- The last latch of a circuit breaker: holds the mechanism shut, and lets go when it is turned a little. 200 a year.
- Datum: its axis, midway between two steel cheeks; x right, y rearward, z up.
- Cheeks: x ±13 to ±16, with bores of 8.
- A hardened blade, 8 wide at x 0, rests on the shaft with 145 N. It swings on a pivot at y 47.3, z −34, bears on the shaft from above and behind, and ends 0.3 short of the axis. It must pass after a turn of 16°; the shaft may turn 26°.
- Three things turn it the same way: a button's peg pushing rearward at x −8, z −21; a plunger (40 N) at x −26, z −30; and a slide, x −37 to −34, lifting from below z −20 at about y 18.
- The left cheek has an opening for this, y −5.5 to 21.5, z −36 to −8.
- A return spring hooks on at x −1, z 29, and pulls rearward and up. At rest the shaft's arm lies on the button's peg, which stops at y −2.
- Thousands of operations, little grease.

Three inputs, a spring and a latch edge meet in one small part. Welded from pieces, it would lose the angles between them. I investment-cast it in 42CrMo4 and harden it to 50 HRC, because the blade slides over the same edge every time.

The body is 12 across, with 7.8 trunnions that run in the cheeks. Over 10 mm in the middle it is cut to its axis, so it is a half shaft. The blade rests on the remaining half, 1 mm over its edge. It slips off once the shaft has turned about 10°, and at 16° it clears the flat by 0.3. The gap is widened so that it stays open up to 26°.

A flat arm, 4 thick, goes down to z −34 for the button and up to the spring's peg. From its foot a finger passes through the left cheek to the plunger, 30 mm below the axis, where 40 N give 1.2 N m. The finger ends in a tail 19 long to the rear, under which the slide lifts.

CAD program (build123d, mm):

```python
"""Trip shaft. A half shaft. The off button pushes its paddle, the trip unit's plunger the finger on it, and the interlock slide lifts that finger's tail; a spring pulls at the upper arm."""

import math
from collections import namedtuple
from build123d import *

DRAFT = 1
PLATE = 3  # sheet of the cassette and the breaker
FEELER_X = (-37, -34)
CHEEK_IN = 13
LAYER = 10
PIVOT = 8
CAMSHAFT_AT = (42, 120)
SPRING_CRANK = 18
HATCHET_AT = (52, 186)
HATCHET_PEG = 34
TRIP_SHAFT = 12
TRIP_TURN = 16
TRIP_SWING = 26
TRIP_AT, TRIP_PLUNGER, TRIP_TAIL = (4.7, 220), (-26, 190), (19, 20)  # the plunger's x and z; the tail's tip lies so far behind and below the axis
CLOSE_AT = (13, 168)
POST_AT = (80, 280)
PEG_AT = (62, 280)
PEG = 4
PEG_REACH = 65
TRUNNION = PIVOT - 0.2
ROOT = 0.6  # the least radius in the inside corners of castings and mouldings
HOOK_X = {"camshaft": -65, "trip shaft": -1, "hatchet": 9, "close latch": 30, "charging lever": 60}
POST_GROOVES = {"camshaft": (11, 7.5, HOOK_X["camshaft"]), "interlock slide": (12, PLATE + 0.4, sum(FEELER_X) / 2), "charging lever": (7, 12, HOOK_X["charging lever"])}  # diameter, width and x
Coil = namedtuple("Coil", "outer wire coils free fitted ends", defaults=("closed",))
COILS = {
    "Release spring": Coil(8, 0.8, 14, 38, 29),
    "Shutter spring": Coil(10, 0.8, 20, 85, 40),
    "Drawer shutter spring": Coil(10, 1, 28, 108, 50),  # 13 N when shut, more than a test finger's 10
    "Contact spring": Coil(8, 1.3, 8, 29.5, 23),  # 79 N on each finger with the contacts shut
    "Opening spring": Coil(15, 2.2, 6, 44, 30),
    "Closing spring": Coil(48, 6.5, 12, 146, 162.5, "hooks"),  # gives 26 J; charged, its hooks bear 1000 MPa
    "Latch spring": Coil(7, 0.8, 50, 52, 70, "hooks"),
    "Lever spring": Coil(10, 1.2, 100, 138, 170, "hooks"),
}
CENTRE = ((0, 0),)


def sketch_plane(axis, at):
    return {"x": Plane.YZ.offset(at), "y": Plane.XZ.offset(-at), "z": Plane.XY.offset(at)}[axis]


def figure(axis, at, size, spots=CENTRE, r=0):
    """A sketch of circles (a diameter), rectangles (a pair) or polygons (a list), with corners of radius r."""
    with BuildSketch(sketch_plane(axis, at)) as sketch:
        with Locations(*spots):
            if isinstance(size, list):
                Polygon(*size, align=None)
            elif not isinstance(size, tuple):
                Circle(size / 2)
            elif r == min(size) / 2:
                SlotOverall(max(size), min(size), rotation=90 * (size[1] > size[0]))
            elif r:
                RectangleRounded(*size, r)
            else:
                Rectangle(*size)
        if r and isinstance(size, list):
            fillet(sketch.vertices(), r)
    return sketch.sketch


def raised(sketch, axis, span, mode=Mode.ADD, draft=0, r=0):
    """Extrudes a sketch along the axis over the span. With draft (degrees) it narrows toward the span's end."""
    way = Vector(*[(a == axis) * (span[1] - span[0]) for a in "xyz"])
    solids = [Solid.extrude(face, way) for face in sketch.faces()]
    if draft:
        root = Plane(sketch.faces()[0].center(), z_dir=way)
        solids = [solid.draft(solid.faces().sort_by(Axis(root.origin, way))[1:-1], root, draft) for solid in solids]
    if r:
        solids = [solid.fillet(r, [edge for edge in solid.edges() if abs((edge % 0).dot(way.normalized())) > 0.5]) for solid in solids]
    add(solids, mode=mode)


def pad(axis, span, size, spots=CENTRE, r=0, draft=0, mode=Mode.ADD):
    """Walls with a mould's draft keep their corner radius from end to end."""
    after = r if 0 < abs(draft) <= 2 * DRAFT and isinstance(size, tuple) and r < min(size) / 2 else 0
    raised(figure(axis, span[0], size, spots, r - after), axis, span, mode, draft, after)


def block(x, y, z, mode=Mode.ADD):
    with Locations((min(x), min(y), min(z))):
        Box(*(abs(b - a) for a, b in (x, y, z)), align=Align.MIN, mode=mode)


def both(size, middle=0):
    return middle - size / 2, middle + size / 2


def polar(radius, angle):
    return radius * math.cos(math.radians(angle)), radius * math.sin(math.radians(angle))


def beyond(point, radius, angle):
    return tuple(at + step for at, step in zip(point, polar(radius, angle)))


def seen_from(origin, *points):
    return [(u - origin[0], v - origin[1]) for u, v in points]


def heading(start, end):
    return math.degrees(math.atan2(end[1] - start[1], end[0] - start[0]))


def elbow(a, from_a, b, from_b):
    """The point at these distances, to the right of the way from a to b."""
    span = math.dist(a, b)
    return beyond(a, from_a, heading(a, b) - math.degrees(math.acos((from_a**2 + span**2 - from_b**2) / (2 * from_a * span))))


def blend(d, roots, r=1, axis=Axis.X):
    """Rounds the roots of bosses."""
    for at in roots:
        fillet([edge for edge in edges().filter_by_position(axis, at - 0.1, at + 0.1) if edge.is_closed and abs(edge.length - math.pi * d) < 0.1], r)


def inside_corners(axis):
    return [edge for edge in edges().filter_by(axis) if edge.is_interior]


LATCH_TILT = heading(TRIP_AT, HATCHET_AT)
HOOKS = {
    "camshaft": beyond(CAMSHAFT_AT, SPRING_CRANK, heading(CAMSHAFT_AT, POST_AT)),
    "trip shaft": (TRIP_AT[0], PEG_AT[1] - math.sqrt(PEG_REACH**2 - (PEG_AT[0] - TRIP_AT[0]) ** 2)),
    "hatchet": elbow(PEG_AT, PEG_REACH, HATCHET_AT, HATCHET_PEG),
    "close latch": elbow(CLOSE_AT, 61, PEG_AT, PEG_REACH),
    "charging lever": elbow(POST_AT, COILS["Lever spring"].fitted - COILS["Lever spring"].wire - (POST_GROOVES["charging lever"][0] + PEG) / 2, CAMSHAFT_AT, 30),
}
CHEEK_OUT = CHEEK_IN + PLATE
SHOULDERS = both(2 * CHEEK_IN - 0.8)


def spring_peg(axis, span, at):
    pad(axis, span, PEG, [at])
    pad(axis, (span[1], span[1] + math.copysign(2, span[1] - span[0])), PEG + 2, [at])
    blend(PEG, span, ROOT, getattr(Axis, axis.upper()))


(peg,), left, (reach, drop) = seen_from(TRIP_AT, HOOKS["trip shaft"]), (SHOULDERS[0], -LAYER / 2 - 1), TRIP_TAIL
foot, top, end = TRIP_PLUNGER[1] - 4 - TRIP_AT[1], 6 - drop, FEELER_X[0] - 1
with BuildPart() as gap:
    pad("z", both(2 * TRIP_SHAFT), (LAYER, TRIP_SHAFT), [(0, TRIP_SHAFT / 2)], r=ROOT)
with BuildPart() as part:
    pad("x", SHOULDERS, TRIP_SHAFT)
    block(SHOULDERS, (-TRIP_SHAFT / 2, 0), (-3, 1.5))  # the gate's pad
    block(left, both(PEG), (foot, peg[1]))
    pad("x", left, PEG + 2, [peg])
    fillet(inside_corners(Axis.X), ROOT)
    pad("y", both(PEG), [(left[0], foot), (left[0], top), (end, top), (end, -drop), (TRIP_PLUNGER[0] - 6, -drop), (TRIP_PLUNGER[0] - 4, foot)])
    fillet(inside_corners(Axis.Y), 1)
    block((end, FEELER_X[1] + 1), (0, reach), (-drop, top))
    pad("x", both(2 * CHEEK_OUT), TRUNNION)
    blend(TRUNNION, SHOULDERS, ROOT)
    with Locations(*(Rot(LATCH_TILT - turn, 0, 0) for turn in (TRIP_TURN, TRIP_SWING))):
        add(gap.part, mode=Mode.SUBTRACT)
    spring_peg("x", (left[1], HOOK_X["trip shaft"] + 4), peg)

result = part.part
```
